A motor's rear ball bearing, 52 mm outside and 15 wide, must float along the axis while the housing warms to 100 °C. The housing is cast aluminium and would open around the bearing, so we need a seat between the two.

Measured from the open end of the housing's hub: the hub is 68 outside, and its bore is 58 JS6 and 19.4 deep, ending at a shoulder in a stiff end wall. The bearing sits from 2 to 17 and enters from the open end. A wave washer behind it pushes with 100 N.

The bearing brings 1.73 kN of side load, and its outer ring doesn't turn. The seat must never come loose in the housing, nor pinch the ring. We build 10,000 motors a year.

Steel grows with the bearing and doesn't wear under a sliding ring, so the bush is turned from C45 tube. Outside and bore are cut in one clamping and run true.

It is shrunk into the housing. At 58.08 js6 it is 0.061 to 0.099 mm tight. At 100 °C the aluminium gains about 58 × 80 × 10⁻⁵ = 0.046 mm on it, which leaves 0.015 mm at the loosest.

The shrink fit closes the bore by about 0.03 mm, so it is made 52.05 H6 beforehand and the ring still slides. Near the stiff end wall it would close more. There the outside tapers away by 0.5 mm over the last 6 mm and doesn't touch.

The wall is 3 mm. A lead-in of 0.5 × 1.5 mm at the open end guides the bearing in.

CAD program (CadQuery, mm):

```python
"""Bearing bush."""

import cadquery as cq

LEAD = 0.5  # lead-in chamfer
REAR_HUB_Z = 122
BUSH_D, BUSH_FIT, BUSH_LEAD_L = 58, 0.08, 1.5  # steel seat of the floating bearing, shrunk in: still 0.015 to 0.05 tight at 100 C
BUSH_RELIEF_L = 6  # its inner end tapers clear of the bracket's stiff end wall, so that its bore closes evenly
REAR_SEAT_PLAY = 0.05  # the bearing slides in the bush, which closes by 0.03 when it is shrunk in
REAR_BEARING, REAR_BEARING_Z = (25, 52, 15), 124  # 6205, floats
WAVE = (51.6, 43.5, 0.6, 2.4)  # behind the 6205; 4.2 high when free: 100 N of preload
WAVE_Z = REAR_BEARING_Z + REAR_BEARING[2]
BUSH_END = WAVE_Z + WAVE[3]

BUSH_L, BUSH_R, REAR_SEAT_R = BUSH_END - REAR_HUB_Z, (BUSH_D + BUSH_FIT) / 2, (REAR_BEARING[1] + REAR_SEAT_PLAY) / 2
BUSH_LINE = [(BUSH_R - LEAD, BUSH_L), (BUSH_R, BUSH_L - BUSH_RELIEF_L), (BUSH_R, 0)]
BUSH_BORE_LINE = [(REAR_SEAT_R, BUSH_L), (REAR_SEAT_R, BUSH_LEAD_L), (REAR_SEAT_R + LEAD, 0)]


def make_bearing_bush():
    """Grows with the heat as the bearing does, and doesn't wear under its outer ring."""
    return (
        cq.Workplane("XZ")
        .polyline([*BUSH_LINE, *reversed(BUSH_BORE_LINE)])
        .close()
        .revolve(360, (0, 0, 0), (0, 1, 0))
    )


result = make_bearing_bush()
```
